Two pivots on each robot arm need their plain side closed against welding dust, which makes 300 covers a year. The cover lies on a machined pad of 190 mm diameter around a 95 mm bearing bore, and the pad has six M6 threads on a 170 mm circle. Inside, the pivot pin's end stays 29 mm below the pad's face. The bearing must be greased with the cover in place, through an M6 nipple with 5 mm of thread. No working load reaches the cover.

With 29 mm of free depth behind it and no load on it, the cover can be a flat disc. I cut it by laser from 5 mm mild steel S235, matching the pad's 190 mm so that the rim lines up, with six 6.6 mm holes on the 170 mm circle.

The nipple sets the thickness: its 5 mm thread finds full depth in the plate, so no boss has to be welded on. Its tapped hole sits 40 mm from the centre. The bore's edge is at 47.5 mm, so grease enters the bearing's chamber and is not blocked by the pad. After tapping, the disc is tumbled to take off the sharp edges, then painted.

The model, in FreeCAD:

```python
"""Pivot cap."""

import math
import FreeCAD as App
import Part
from FreeCAD import Vector

CLEAR = {3: 3.4, 4: 4.5, 5: 5.5, 6: 6.6, 8: 9, 10: 11, 12: 13.5, 16: 17.5}


def sin(angle):
    return math.sin(math.radians(angle))


def cos(angle):
    return math.cos(math.radians(angle))


def circle(d, count, start=0):
    """Places on a bolt circle."""
    return [(d / 2 * cos(start + 360 * k / count), d / 2 * sin(start + 360 * k / count)) for k in range(count)]


def rod(d, z0, z1, at):
    return [Part.makeCylinder(d / 2, z1 - z0, Vector(u, v, z0)) for u, v in at]


def greased(top, wall, at):
    """For a grease nipple."""
    return rod(6, top - wall - 0.5, top + 0.5, at)


PAD_D = 190
CAN_SCREWS = circle(170, 6)
DISC_T = 5
DISC_NIPPLE = [(0, 40)]
CAP_NIPPLE_HOLE = greased(DISC_T, DISC_T, DISC_NIPPLE)

part = Part.makeCylinder(PAD_D / 2, DISC_T)
part = part.cut(rod(CLEAR[6], -0.5, DISC_T + 0.5, CAN_SCREWS) + CAP_NIPPLE_HOLE)

result = part
Part.show(result)
```
